- Upper part of a toy robot's left foot, a hollow box shoe that a crank moves.
- Datum: the crank pin's axis, which crosses the foot.
- Sole: a tray 56 × 21 mm outside and 0.24 thick, its toe end 13 mm ahead of the pin and its underside 1.9 below. Its rim, 4 mm high, is closed in at the top to an opening of 54.5 × 19.5 mm once this part is in place.
- Crank pin: 2.4 mm; it runs in the sole's holes and must not touch this part.
- Guide rod: 1.5 mm, enters from the inner side only, 7.1 mm above the pin, and travels from 28.2 to 36.4 mm behind it.
- Legs overhead: stay within 15.5 mm above the pin.
- If the heel is held, the rod presses with 13 N.
- Indoors; one colour; 50,000 a year.

The sole's rim can hold the shoe if the shoe is wider below than the rim's opening. So the side walls flare out by 0.5 mm each under the rim, and closing the rim traps them with no tabs or rivets.

The shoe is a box folded from 0.24 mm DC01 and painted. It measures 54.5 × 19.5 mm to match the opening, with 3 mm radii at toe and heel. Its top is 13.8 mm above the pin, below the legs' limit.

Slots open at the bottom, 2.8 mm wide, let the 2.4 mm pin pass through both walls without touching them, so only the sole's holes act as bearings.

The inner wall alone has the rod's slot, 11.5 × 1.7 mm. The rod keeps 0.8 mm free at each end of its travel. With a held heel, 13 N on 0.24 × 1.5 mm is 36 MPa.

CAD program (build123d, mm):

```python
"""Left foot. The origin is the middle of the sole's underside, with the toe toward -Y, the inner side toward -X and Z up; the crank pin's axis runs along X at y = -15, z = 1.9."""

from build123d import *

TIN = 0.24
RELIEF = 0.5
PIN_D = 2.4
PIN_PLAY = 0.1
SOLE_L = 56
SOLE_W = 21
SOLE_H = 4
SOLE_EDGE_R = 0.75
FOOT_H = 15.7
FOOT_END_R = 3
FOOT_SIDE_R = 0.6
FOOT_W, FOOT_L = SOLE_W - 2 * SOLE_EDGE_R, SOLE_L - 2 * SOLE_EDGE_R
PIN_FROM_TOE, PIN_H = 13, 1.9
ROD_D = 1.5
GUIDE_H, GUIDE_L, GUIDE_FROM_END = 7.1, 11.5, 10.7
PIN_Y = PIN_FROM_TOE - SOLE_L / 2

roof, wall_x, rim = FOOT_L - 2 * FOOT_END_R, (FOOT_W - TIN) / 2, SOLE_H - 2 * TIN
flare_x = wall_x + SOLE_EDGE_R - TIN
with BuildPart() as foot:
    with BuildSketch(Plane.XZ):
        with BuildLine():
            half = [(flare_x, SOLE_EDGE_R), (wall_x, rim), (wall_x, FOOT_H - TIN / 2)]
            FilletPolyline(*half, *((-x, z) for x, z in half[::-1]), radius=FOOT_SIDE_R - TIN / 2)
        trace(line_width=TIN)
    extrude(amount=FOOT_L, both=True)
    with BuildSketch(Plane.YZ) as side:  # the side walls run on to the rounded toe and heel
        Rectangle(FOOT_L - 3 * TIN, FOOT_H - FOOT_SIDE_R, align=(Align.CENTER, Align.MIN))
        fillet(side.vertices().group_by(Axis.Y)[-1], FOOT_END_R - FOOT_SIDE_R)
        Rectangle(roof - 2 * RELIEF, 3 * FOOT_H)
    extrude(amount=SOLE_W, both=True, mode=Mode.INTERSECT)
    with BuildSketch(Plane.XY.offset(FOOT_H)):
        Rectangle(FOOT_W - 2 * FOOT_SIDE_R, roof)
    extrude(amount=-TIN)
    with BuildSketch(Plane.YZ):
        with Locations((0, TIN)):
            RectangleRounded(FOOT_L, 2 * (FOOT_H - TIN), FOOT_END_R)
            RectangleRounded(FOOT_L - 2 * TIN, 2 * (FOOT_H - 2 * TIN), FOOT_END_R - TIN, mode=Mode.SUBTRACT)
            Rectangle(roof, 3 * FOOT_H, mode=Mode.SUBTRACT)
        split(bisect_by=Plane.XZ.offset(-TIN), keep=Keep.BOTTOM)
    extrude(amount=FOOT_W / 2 - 1.5 * TIN, both=True)
    with BuildSketch(Plane.YZ):
        with Locations((PIN_Y, 0)):
            SlotCenterToCenter(2 * PIN_H, PIN_D + 4 * PIN_PLAY, rotation=90)
    extrude(amount=SOLE_W, both=True, mode=Mode.SUBTRACT)
    with BuildSketch(Plane.YZ):  # slot for the heel rod in the inner wall
        with Locations((SOLE_L / 2 - GUIDE_FROM_END, PIN_H + GUIDE_H)):
            SlotOverall(GUIDE_L, ROD_D + 0.2)
    extrude(amount=-SOLE_W, mode=Mode.SUBTRACT)

result = foot.part
```
